Needed: a tyre for a four-wheel teaching robot of 600 g that steers by skidding on classroom floors.

Measured from the rim's inner edge along the axle:
- Axle height 32.5 mm above the floor.
- Rim 26 mm wide, Ø45.2 at its inner edge, rising to Ø46 at 22 mm and Ø45.9 at the outer edge.
- Ten ribs on the rim, from 2.7 to 23.3 mm, reach Ø48.4.
- The gear motor gives at most 0.08 N m at the wheel.
- The wheel takes up to 18 N when the car is set down on it.
- It must grip smooth floors, scrub sideways in every turn, and stay on the rim without glue.
- Quantity: 12,000 a year.

Natural rubber gives the grip and stands the scrubbing. I press it in a mould whose four tread segments draw out sideways.

The outside is Ø65 × 26 mm, as axle height and rim ask. A solid ring would be heavy and hard, so the tyre is hollow: 2.6 mm under the tread and 2.7 mm in the sides, which end as two beads. The hollow is 20.6 mm wide and takes the rim's ribs, so the beads can't wander inward. Their bore is Ø44.2, which the rim stretches by 1 mm at its inner edge and about 1.7 mm at the outer one. Chamfered bead edges help it over the rim.

The Ø59.8 core has to leave through that bore. This stretches the rubber by 59.8/44.2, or 35 %, which it takes easily.

Four grooves, 0.7 mm deep, and 48 rows of 0.5 mm sipes break up the tread. At least 1.9 mm of rubber stays under them. The shoulders are rounded by 4 mm, so the edge doesn't dig in during a skid turn.

The part in build123d (millimetres):

```python
"""Tyre."""

import math
from build123d import *

SIDES = (1, -1)
TYRE_D = 65
TYRE_W = 26
TREAD_WALL, SIDE_WALL, TYRE_SHOULDER, TYRE_STRETCH = 2.6, 2.7, 4, 1
GROOVES, GROOVE_W, GROOVE_DEPTH = (-6.6, -2.1, 2.1, 6.6), 0.8, 0.7
SIPES, SIPE_W, SIPE_DEPTH, SIPE_SLANT = 48, 0.7, 0.5, 35
RIM_D = 46
RIM_DRAFT = math.tan(math.radians(1))
SPOKE_FACE = 22


def tyre_blank():
    """The tyre without its tread pattern, about its middle plane."""
    r, bead = TYRE_D / 2, (RIM_D - TYRE_STRETCH) / 2 - SPOKE_FACE * RIM_DRAFT
    with BuildPart() as blank:
        with BuildSketch(Plane.XZ) as section:
            with Locations((bead, 0)):
                Rectangle(r - bead, TYRE_W, align=(Align.MIN, Align.CENTER))
            fillet(section.vertices().group_by(Axis.X)[-1], TYRE_SHOULDER)
            chamfer(section.vertices().group_by(Axis.X)[0], RIM_D / 2 - bead)
            RectangleRounded(2 * (r - TREAD_WALL), TYRE_W - 2 * SIDE_WALL, TYRE_SHOULDER - TREAD_WALL, mode=Mode.SUBTRACT)
        revolve(axis=Axis.Z)
    return blank.part


r, edge = TYRE_D / 2, TYRE_W / 2
floor = r - SIPE_DEPTH
with BuildPart() as sipes:
    with BuildSketch(Plane.XZ):  # across both shoulders
        for s in SIDES:
            outline = [(floor, s * GROOVES[2]), (r + 1, s * GROOVES[2]), (r + 1, s * (edge + 1)), (r - 3.5, s * (edge + 0.2)), (r - 1.5, s * (edge - 1.5)), (floor, s * (edge - 3.6))]
            Polygon(*outline[::s], align=None)
    extrude(amount=SIPE_W / 2, both=True)
    with Locations(Rot(0, 0, 180 / SIPES) * Pos(floor + 1, 0, 0) * Rot(SIPE_SLANT, 0, 0)):  # slanted in the middle rib
        Box(2, SIPE_W, 2 * GROOVES[2] / math.cos(math.radians(SIPE_SLANT)))
with BuildPart() as tyre:
    add(tyre_blank())
    with BuildSketch(Plane.XZ):
        with Locations([(r, z) for z in GROOVES]):
            Rectangle(2 * GROOVE_DEPTH, GROOVE_W)
    revolve(axis=Axis.Z, mode=Mode.SUBTRACT)
    with PolarLocations(0, SIPES):
        add(sipes.part, mode=Mode.SUBTRACT)

result = tyre.part
```
